In a small jumping robot, springs push two mirrored links open. Until the winding wire is tied, this pin in the upper block must stop both.

- The pin's axis runs front to back on the centre line. The link axles lie 4.3 mm above it and 6 mm to either side.
- It enters from the front through a cheek 3.1 mm thick. The links' eyes turn from 0.2 to 3.7 mm behind that cheek.
- With the links at A degrees from level, the flank of each eye is 7.38·cos(A − 29.5°) − 4.3 mm from the pin's axis.
- It must not touch up to 62°, which the links reach in use, and must stop them before 72°.
- Each eye presses with 13 N, nearly level, from opposite sides.
- It is fitted by hand, to a definite depth, and stays in.
- Dry indoor use. Five a year.

The flanks set the diameter. At 62° they are 1.9 mm from the axis and at 72° only 1.1 mm, so the radius must lie between. A 3 mm shank stops the links at about 68° and leaves 0.4 mm at 62°.

The shank is 6.6 mm long: 3.1 mm in the cheek, then far enough to cover 3.3 of the eyes' 3.5 mm. The two eyes squeeze it from opposite sides, so their bending largely cancels. If one pressed alone, 13 N at 1.85 mm beyond the cheek would give 24 N mm, or about 9 MPa in a 3 mm pin. Printed resin carries that.

A head of 4.2 by 0.8 mm seats on the cheek and sets the depth. Its rim has eight shallow flutes. A 0.3 mm chamfer at the tip finds the hole, and glue keeps the pin there. It is printed standing on its head, which gives a flat base and needs no support.

CAD program (build123d, mm):

```python
"""Stop pin, upright: the head seats on the cheek at z = 0, and the shank runs down, which is toward the back in the block."""

from build123d import *

LEAD_IN = 0.3
STOP_D = 3
STOP_L = 6.6
STOP_HEAD_D = 4.2
STOP_HEAD_H = 0.8
STOP_FLUTES = 8
DOWN = (Align.CENTER, Align.CENTER, Align.MAX)

with BuildPart() as pin:
    with BuildSketch():
        Circle(STOP_HEAD_D / 2)
        with PolarLocations(STOP_HEAD_D / 2 + 0.2, STOP_FLUTES):
            Circle(0.5, mode=Mode.SUBTRACT)
    extrude(amount=STOP_HEAD_H)
    Cylinder(STOP_D / 2, STOP_L, align=DOWN)
    chamfer(pin.edges().sort_by(Axis.Z)[0], LEAD_IN)

result = pin.part
```
